A drone's flight controller has to be kept from the frame's vibration. Design the piece that joins it to its four rubber isolators. The isolators are 8 mm across, with M3 threads 5 mm deep in their tops, and stand at the corners of a 36 mm square. The controller is a box of 54 x 40 x 15 mm weighing 56 g. It is stuck down with foam tape over its whole base, centred on that square, so it lies over the threads of all four isolators. From the isolators' tops to the plate overhead there are 22 mm. The place is inside the hub, out of direct spray. One per machine, 150 a year.

The box lies over the isolators' threads, so whatever fastens them must lie flush under the tape. That decides the piece: a flat plate with four countersunk holes, 3.4 mm through and 6.8 mm at the top, on the 36 mm square.

I rout it from 2.5 mm phenolic laminate. The 90 degree sinks are 1.7 mm deep, so 0.8 mm of straight hole stays below them. An M3 x 6 screw reaches 3.5 mm into the isolator, within its 5 mm of thread.

The outline is 58 x 48 mm with 4 mm corners. It reaches under the whole box and leaves a rim of 2 mm at the ends and 4 mm along the sides. With the controller on top the stack is 17.5 mm plus tape, which leaves about 4 mm of the 22 for the isolators to move.

The part in build123d (millimetres):

```python
"""Controller plate."""

from build123d import *

PLATE = 2.5
CLEAR = {2.5: 2.9, 3: 3.4, 4: 4.5, 5: 5.5}
SINK = {3: 6.8}
PDB_SCREW = 18
FC = (54, 40, 15)


def quartered(x, y):
    return [(x, y), (-x, y), (-x, -y), (x, -y)]


PDB_SCREWS = quartered(PDB_SCREW, PDB_SCREW)

with BuildPart() as plate:
    with BuildSketch():
        RectangleRounded(FC[0] + 4, FC[1] + 8, 4)
    extrude(amount=PLATE)
    with Locations(*((x, y, PLATE) for x, y in PDB_SCREWS)):
        CounterSinkHole(CLEAR[3] / 2, SINK[3] / 2, PLATE, 90)

result = plate.part
```
